- Covers the filler of the clean-water tank in a cleaning robot, under a hinged lid.
- The filler's neck is round, 70 mm outside and 62 mm inside. Its rim is the datum.
- Water is pumped out at up to 0.2 l/min, and air must be able to follow it.
- Night staff take the part off with one wet hand, without tools, and put it back several times a night.
- Room: a wall stands 44 mm from the neck's axis; the lid is 86 mm above the rim. Below the rim, 11 mm of neck is free.
- Load: its own weight and the robot's shaking.
- Detergent, room temperature.
- Needed: 150 a year.

The tank has to breathe, so this cap has no thread or seal. It lies loosely on the rim, and air creeps in under it while both are dry. But both faces are flat, and on a wet rim a film of water can shut the gap; the pump's pull would then hold the cap down. So the air has a way of its own: a 3 mm hole through the top, 20 mm from the axis, which is clear of both knob and rim; a drop of water in it gives way at about 0.1 kPa. A skirt 8 mm deep keeps it in place when the robot shakes. Its bore is 72 mm, which leaves 1 mm all round the neck, so it drops on without aiming.

The outside is 78 mm. That leaves 5 mm to the nearest wall, too little for fingers, so the cap is lifted by a knob in the middle, 24 mm across and 20 mm high. The top is 4 mm thick.

At 150 a year a mould would not pay. The cap is turned from a slug of acetal, which takes up little water and cuts cleanly, and the vent hole is drilled afterwards. The outer edges and the knob have 1 mm chamfers for the hand.

CAD program (CadQuery, mm):

```python
"""Tank cap. Lies loosely over the filler; the tank breathes through its vent hole, even when the rim is wet. z = 0 is the neck's rim."""

import cadquery as cq

CAP_D, CAP_BORE, CAP_SKIRT, CAP_T, CAP_KNOB = 78, 72, 8, 4, (24, 20)
VENT_D, VENT_X = 3, 20  # between the knob and the neck's rim

cap = (
    cq.Workplane("XY", origin=(0, 0, -CAP_SKIRT))
    .circle(CAP_D / 2)
    .extrude(CAP_SKIRT + CAP_T)
    .edges("%CIRCLE")
    .chamfer(1)
    .faces(">Z")
    .workplane()
    .circle(CAP_KNOB[0] / 2)
    .extrude(CAP_KNOB[1])
    .faces(">Z")
    .edges()
    .chamfer(1)
    .faces("<Z")
    .workplane()
    .hole(CAP_BORE, CAP_SKIRT)
)

vent = cq.Workplane("XY").center(VENT_X, 0).circle(VENT_D / 2).extrude(CAP_T)

result = cap.cut(vent)
```
